- Four pins stick out of the ends of two aluminium cross beams in a pallet lift. On one beam each pin carries two scissor arms, on the other two cam rollers. One pin is wanted for both.
- Distances from the lift's middle plane: the beams end at 267.9 mm (arms) and 266.4 mm (rollers). Each has a 30 H7 bore for the pin, reaching in to 203.4 mm.
- Arms, 20 mm thick, on bushes of 30 mm bore, with the arms' middles at 280 and 311 mm.
- Cam rollers, 30 mm bore, side by side from 266.5 to 324.5 mm. They must be kept on, and come off for service.
- A fixed rail starts at 330 mm; the pin moves past it.
- Worst load, at the drive's current limit: 20 kN up on one arm or roller and 20 kN down on the other, plus 4.8 kN sideways on each.
- 320 a year.

The two big forces nearly cancel, but they bend the pin: 20 kN x 31 mm = 620 N m. The sideways pull adds 265 N m at right angles, 674 N m together. At the beam's face a 30 mm pin then sees about 255 MPa, so it is turned from 42CrMo4 with 750 MPa of yield.

The inner 63 mm is 30.06 mm in diameter, a press fit in the aluminium, with a tapered start. From there the pin drops to 29.97 mm, so bushes and rollers slide on.

Between the rollers and the rail there are only 5.5 mm, too little for a nut. A circlip does it: its groove, 28.6 mm in diameter and 1.6 mm wide, starts 0.1 mm outside the rollers, beyond all the load. The pin ends at 328.4 mm, which leaves 2.2 mm behind the groove and 1.6 mm to the rail.

Pins for the arms have the same groove, unused, so there is one part to stock.

The model, in CadQuery:

```python
"""Trunnion pin, about its inner end, which lies 203.4 mm from the lift's middle plane; z points outwards."""

import cadquery as cq

LEAD_IN = 0.5
PRESS, RUN = 0.06, 0.03  # on the shaft's diameter
CIRCLIP = (28.6, 1.5, 3.5, 5, 4, 4.2, 2)  # DIN 471, 30: groove, thickness, back; the lugs' height, width, gap and holes
CIRCLIP_PLAY = 0.1  # the groove is so much wider than the ring
INNER_Y = 280
OUTER_Y = 311
PIN_D = 30
CAM_WHEEL = (30, 62, 29)  # NUTR 30
CAM_WHEEL_YS = [(INNER_Y + OUTER_Y + s * CAM_WHEEL[2]) / 2 for s in (-1, 1)]
CARRIAGE_HALF = CAM_WHEEL_YS[0] - CAM_WHEEL[2] / 2 - 0.1
PIN_L, PIN_END, PIN_GROOVE_Y = 125, 328.4, CAM_WHEEL_YS[1] + CAM_WHEEL[2] / 2 + 0.1
PIN_SEAT = PIN_L + CARRIAGE_HALF - PIN_END


def turned(outline):
    """The half section of a turned piece, from (radius, z) corners."""
    return cq.Workplane("XZ").polyline(outline).close()


PIN_OUTLINE = [(0, 0), (PIN_D / 2 - LEAD_IN, 0), ((PIN_D + PRESS) / 2, 2), ((PIN_D + PRESS) / 2, PIN_SEAT), ((PIN_D - RUN) / 2, PIN_SEAT + 0.5),
               ((PIN_D - RUN) / 2, PIN_L - LEAD_IN), ((PIN_D - RUN) / 2 - LEAD_IN, PIN_L), (0, PIN_L)]

# the circlip's groove
groove = (
    cq.Workplane("XY")
    .workplane(offset=PIN_L + PIN_GROOVE_Y - PIN_END)
    .circle(PIN_D)
    .circle(CIRCLIP[0] / 2)
    .extrude(CIRCLIP[1] + CIRCLIP_PLAY)
)

pin = turned(PIN_OUTLINE).revolve(360, (0, 0, 0), (0, 1, 0)).cut(groove)

result = pin
```
